This is the floor of the control compartment in a workcell, one per cell, 100 a year. From the compartment's centre, it lies on four crosswise frame tubes 60 mm wide, at y ±270 and ±585 mm, between frame faces at x ±405. Two 60 mm square uprights pass through it at (0, ±270) and must be welded to the tubes there. It carries a 10.5 kg controller on M5 screws, 235 × 445 mm apart round (−230, 0), and a 3.2 kg computer, 130 × 250 mm round (260, 0). Earth wires start at four points, 770 × 1,000 mm apart. Two condensate hoses leave at (−242, −520) and (−94, −520) through grommets for 14 mm holes. Two fans, each with 8,400 mm² of open area, draw their air in through this floor.

The tubes do the carrying, so a flat sheet is enough. The controller's screws stand only 17.5 mm from the faces of the middle tubes. I laser-cut 2 mm DC01 to 806 × 1,170 mm, which leaves 2 mm to the frame on each side and reaches the middle of the end tubes for welding.

- Two 80 mm square openings leave 10 mm round each upright for its weld.
- Eight 6.4 mm holes take M5 clinch nuts, so controller and computer are screwed down from above.
- Four 5 mm holes take earth studs.
- Two groups of nine slots, 160 × 6 mm, give about 17,100 mm². That matches the two fans' 16,800 mm², so the floor does not throttle them.

The outline, slots and square openings get a 0.3 mm edge break on both faces with a hand deburring tool. The round holes stay sharp, because studs and nuts press into them; a brushing machine would round those too. The sheet is coated with the welded frame.

CAD program (FreeCAD, mm):

```python
"""Floor pan."""

import FreeCAD as App
import Part
from FreeCAD import Vector

WIDTH = 980
DEPTH = 1280
HEAVY_SHEET = 2
EDGE_BREAK = 0.3  # on both sides of the cut edges that a hand can meet
RETURN = 25  # how far the frame stands inside the cabinet's outer faces
EARTH_STUD = (5, 16)
FLOOR_STUDS = (770, 1000)
AIR_AT = (138, -92)
AIR_PITCH = 74
AIR_X = 30
DRAIN_WAYS = [(-AIR_AT[0] - AIR_X + i * AIR_PITCH, -520) for i in (-1, 1)]  # where the condensate leaves through the floor
TUBE = 60
FRAME_X, FRAME_Y = WIDTH / 2 - RETURN - TUBE / 2, DEPTH / 2 - RETURN - TUBE / 2
CROSS_Y = 270
FLOOR_PAN = (2 * FRAME_X - TUBE - 4, 2 * FRAME_Y)
CONTROLLER_AT = (-230, 0)
CONTROLLER_SCREWS = (235, 445)
COMPUTER_AT = (260, 0)
COMPUTER_SCREWS = (130, 250)
SMALL_GROMMET = 14
CLINCH_HOLE = {3: 4.2, 4: 5.4, 5: 6.4, 6: 8.7}
ORIGIN = [(0, 0)]


def grid(x, y, at=(0, 0)):
    """The four corners of a rectangle."""
    return [(at[0] + i * x / 2, at[1] + j * y / 2) for i in (-1, 1) for j in (-1, 1)]


def pair(x=0, y=0, at=(0, 0)):
    return [(at[0] + i * x / 2, at[1] + i * y / 2) for i in (-1, 1)]


def block(size, z0, z1, at=ORIGIN, r=0):
    """Boxes with upright edges of radius r, centred on each point."""
    box = Part.makeBox(size[0], size[1], z1 - z0, Vector(-size[0] / 2, -size[1] / 2, z0))
    if r:
        upright = [e for e in box.Edges if abs(e.tangentAt(e.FirstParameter).z) > 0.9]
        box = box.makeFillet(r, upright)
    return [box.translated(Vector(x, y, 0)) for x, y in at]


def boss(d, z0, z1, at=ORIGIN):
    return [Part.makeCylinder(d / 2, z1 - z0, Vector(x, y, z0)) for x, y in at]


def cut_edges(sheet, t):
    """The outline and cut-outs on both sides of a sheet; round holes are left out, as studs and clinch nuts need them sharp."""
    return [e for e in sheet.Edges if e.BoundBox.ZLength < t / 2 and len(e.Vertexes) > 1]


def break_edges(sheet, edges, size):
    """A size of 0 leaves them as the laser cuts them."""
    return sheet.makeChamfer(size, edges) if size else sheet


def vent(at, length, count, pitch=12):
    """A row of slots for cooling air."""
    return block((length, 6), -HEAVY_SHEET, HEAVY_SHEET, [(at[0], at[1] + pitch * (k - (count - 1) / 2)) for k in range(count)], 2.9)


FLOOR_NUTS = grid(*CONTROLLER_SCREWS, CONTROLLER_AT) + grid(*COMPUTER_SCREWS, COMPUTER_AT)

floor = block(FLOOR_PAN, 0, HEAVY_SHEET, r=5)[0]
cuts = block((TUBE + 20, TUBE + 20), 0, HEAVY_SHEET, pair(0, 2 * CROSS_Y), 3)
cuts += boss(CLINCH_HOLE[5], 0, HEAVY_SHEET, FLOOR_NUTS)
cuts += boss(EARTH_STUD[0], 0, HEAVY_SHEET, grid(*FLOOR_STUDS))
cuts += boss(SMALL_GROMMET, 0, HEAVY_SHEET, DRAIN_WAYS)
for at in pair(400, 0, (0, -420)):
    cuts += vent(at, 160, 9)
floor = floor.cut(cuts)
floor = break_edges(floor, cut_edges(floor, HEAVY_SHEET), EDGE_BREAK)

result = floor
Part.show(result)
```
